A tailless model aircraft that balances 335 mm behind its nose needs upright area at each wing tip to keep it straight; this part is the left one. In mm from the nose tip (y aft, z up), the wing's tip face runs from about y=452 to a hinge at y=575, with a control flap behind it to y=628. The face leans 7° inward toward the top. It has two pockets 18.3 long and 6 deep, at y=494, z=15 and at y=556, z=1, for features about 4.4 thick. The first is open above, the second below. Air loads it sideways with some 3.7 N at 90 km/h, and after landing the aircraft may rest on its lower edge. 6,000 a year are wanted.

Area far behind the balance point does the most for its weight, so the plate sweeps back: its curved front edge starts at y=452 and peaks at y=647, z=77. That gives about 97 cm² from a flat plate only 3 mm thick. Pressed foam keeps it light at the tip and lets it bend rather than break on the ground.

Two tabs stand on the inner face and enter the wing's pockets. One bears on a floor and the other on a ceiling, so together they lock the plate in height while the glue sets. Each tapers from 4.4 to 3 mm over its 5.5 mm height, which lets it leave the mould and find its pocket. The outer face is flat and the rim has 2 degrees of draft toward the tabs, so a plain two-part tool is enough.

CAD program (build123d, mm):

```python
"""Left winglet.

It lies flat on its outer face: x runs up the plate from its lower edge, which is at z = -6 on the aircraft,
y runs aft from the nose tip, and the tabs stand up along z, toward the wing.
"""

import math
from build123d import *

POCKET_DRAFT = 2
WINGLET_HEEL_Y, TIP_UNDER = 622, -6
WINGLET_T, WINGLET_LEAN = 3, 7
WINGLET = [(452, 0), (540, 51), (647, 77)]  # y, z: toe, a point of the curved edge, peak
WINGLET_TABS, TAB_L, TAB_T, TAB_REACH = [(494, 15), (556, 1)], 18, 4.4, 6  # y, z
hand = 1

slant = 1 / math.cos(math.radians(WINGLET_LEAN))
toe, crest, peak = (((z - TIP_UNDER) * slant, y) for y, z in WINGLET)
with BuildPart() as plate:
    with BuildSketch() as outline:
        with BuildLine():
            ThreePointArc(toe, crest, peak)
            Polyline(peak, (-2 * TIP_UNDER, WINGLET_HEEL_Y + 1), (0, WINGLET_HEEL_Y - 4), (0, toe[1] + 6), toe)
        make_face()
        fillet(outline.vertices().sort_by(Axis.X)[-1], 1)
    extrude(amount=WINGLET_T, taper=POCKET_DRAFT)
    for y, z in WINGLET_TABS:
        with BuildSketch(Plane.XY.offset(WINGLET_T)):
            with Locations(((z - TIP_UNDER) * slant, y)):
                Rectangle(TAB_T, TAB_L)
        with BuildSketch(Plane.XY.offset(WINGLET_T + TAB_REACH - 0.5)):
            with Locations(((z - TIP_UNDER) * slant, y)):
                Rectangle(WINGLET_T, TAB_L - 1)
        loft(ruled=True)
    if hand < 0:
        mirror(about=Plane.YZ, mode=Mode.REPLACE)

result = plate.part
```
